- Soft grip surface for the middle bone of a robot hand's index finger.
- Datum: the pin centre at the bone's base; z to the tip, palm at -y.
- The bone's half depth falls from 6 mm at z = 0 to 5 at z = 15, where the second pin lies. It is 14.5 mm wide up to z = 1.5 and narrows to 11 at z = 10.
- The 2 mm pins stand out on both sides, by 1.75 mm at z = 0 and 1.5 mm at z = 15.
- Neighbouring bones roll round both ends, by 90 and 80 degrees. At both ends hard flexion stops stand out on the palm side, beyond x = ±3.8: by 1.6 mm at the base, up to z = 0.8, and by 1.3 mm at the far end, from z = 14.8.
- On the palm side a screw head sits at z = 5, with cords leading to it from the base. Two cord knots, 2.2 mm across, lie at x = ±3.3, z = 11.7.
- It is pressed with up to 10 N and must come off by hand for repairs. 10 a year.

A glued pad would be lost at each repair, so this one is a closed sleeve: a 2 mm palm plate, 2 mm cheeks and a 1.5 mm strap over the back. It stretches over the bone. Holes in the cheeks snap over the four pin ends, which keep it from sliding.

The cheeks end in arcs 0.2 mm inside the bone's round ends, so the neighbouring bones roll on nylon and not on silicone. The strap stops 1.5 mm short of each pin centre. The plate begins at z = 0.8, where the base's flexion stops end, and is notched for those at the far end.

A bay about 6 mm wide, open toward the base, leaves the screw and its cords free. Two 2.2 mm holes clear the knots. Without them the plate would lie on hard lumps.

The outer edges are rounded to 3 mm. Silicone is cast in two mould halves round a core, and it is soft enough to strip off that core in one piece.

The model, in CadQuery:

```python
"""Index middle pad."""

import math
import cadquery as cq


class Roll:
    """A rolling joint: two round bone ends of one radius, tied by crossed cords. It turns by half its flexion about each centre."""

    def __init__(self, r, width, flex, toe, axle):
        self.r = r
        self.width = width
        self.flex = flex      # whole flexion of the joint
        self.toe = toe        # length of its flexion stops, from the contact line of the closed joint; they reach past the tendons' pull
        self.axle = axle      # pin or screw at each centre


PIP = Roll(6, 14.5, 90, 4.8, 2)
DIP = Roll(5, 11, 80, 4, 2)
MIDDLE = 26                            # contact line to contact line
MIDDLE_SCREW = 11                      # anchor screw, from the nearest contact line
CORD_X = 3.3
GROOVE_W = 1
TIE = 3.3
KNOT_D = 2.2                           # a stopper knot in cord or tendon
PAD, PAD_CORNER, CHEEK_GAP = 2, 3, 0.2
PAD_NOTCH = 6.4
STRAP, STRAP_END = 1.5, 1.5            # each pad closes round the back of its bone, up to so far from a centre


def across(*corners):
    """Extrudes a side profile (y, z) over the whole width."""
    return cq.Workplane("YZ").polyline(corners).close().extrude(20, both=True)


def mirrored(*right):
    """A symmetric outline from its right half."""
    return [*right, *[(-x, z) for x, z in reversed(right)]]


def through(*right):
    """Extrudes a symmetric front profile (x, z) over the whole depth."""
    return cq.Workplane("XZ").polyline(mirrored(*right)).close().extrude(20, both=True)


def stadium(plane, a, ra, b, rb):
    """Two circles, at heights a and b, and their outer tangents."""
    t = math.acos((ra - rb) / (b - a))
    xa, ya = ra * math.sin(t), a + ra * math.cos(t)
    xb, yb = rb * math.sin(t), b + rb * math.cos(t)
    return (
        cq.Workplane(plane)
        .moveTo(-xa, ya)
        .threePointArc((0, a - ra), (xa, ya))
        .lineTo(xb, yb)
        .threePointArc((0, b + rb), (-xb, yb))
        .close()
    )


d = MIDDLE - PIP.r - DIP.r
screw, knot = MIDDLE_SCREW - PIP.r, d - TIE
widths = [(PIP.width / 2, -PIP.r - 1), (PIP.width / 2, 1.5), (DIP.width / 2, min(d - 1.5, 10)), (DIP.width / 2, d + DIP.r + 1)]
z0, z1, s0, s1 = 0.8, d + 0.4, STRAP_END, d - STRAP_END


def depth(z):
    return PIP.r + (DIP.r - PIP.r) * z / d


# A pad's outside before its side view is cut: the bone's widths and depth, grown by the pad.
low, high = widths[0][1], widths[-1][1]
shell = (
    across((-depth(low) - PAD, low), (depth(low) + STRAP, low), (depth(high) + STRAP, high), (-depth(high) - PAD, high))
    .intersect(through(*[(w + PAD, z) for w, z in widths]))
    .edges()
    .filter(lambda e: abs(e.tangentAt(0.5).z) > 0.5)
    .fillet(PAD_CORNER)
)

side = (
    stadium("YZ", 0, PIP.r - CHEEK_GAP, d, DIP.r - CHEEK_GAP)
    .extrude(20, both=True)
    .union(across((0, z0 - 4), (0, z1 + 2), (2 - depth(z1), z1 + 2), (-depth(z1) - PAD - 1, z1 - 1),
                  (-depth(z0) - PAD - 1, z0 + 1), (3 - depth(z0), z0 - 4)))
    .union(across((0, s0), (20, s0), (20, s1), (0, s1)))
)

bone = across(
    (-20, z0), (-20, -20), (20, -20), (20, s0), (depth(s0), s0), (depth(s1), s1), (20, s1), (20, d + 20), (-20, d + 20), (-20, z1),
    (-depth(z1), z1), (-depth(z0), z0),
).intersect(through(*widths))

pad = shell.intersect(side).cut(bone)

# The flexion stops: flats that run on from the rolling faces, and lie on those of the other bone when the joint is closed
land = CORD_X + GROOVE_W / 2, DIP.width / 2
for s in (-1, 1):
    toe = (
        cq.Workplane("XY")
        .box(land[1] - land[0], DIP.toe, DIP.r / 2)
        .translate((s * sum(land) / 2, -DIP.toe / 2, DIP.r * 3 / 4))
        .rotate((0, 0, 0), (1, 0, 0), DIP.flex / 2)
        .translate((0, 0, d))
    )
    pad = pad.cut(toe)

# open over the knots, so that the plate doesn't lie on them
pad = pad.cut(cq.Workplane("XZ").pushPoints([(-CORD_X, knot), (CORD_X, knot)]).circle(KNOT_D / 2).extrude(20))

# The bay in a pad that leaves the anchor screw free.
r = PAD_NOTCH / 2
bay = mirrored((r + 1.6, z0 - 0.5), (r + 1.6, z0), (r - 0.2, z0 + 1.6))
notch = (
    stadium("XZ", z0 - 3, r + 0.3, screw - 0.8, r - 0.2)
    .extrude(20)
    .union(cq.Workplane("XZ").polyline(bay).close().extrude(20))
)
pad = pad.cut(notch)

axles = cq.Workplane("YZ").pushPoints([(0, 0), (0, d)]).circle(PIP.axle / 2).extrude(20, both=True)

result = pad.cut(axles)
```
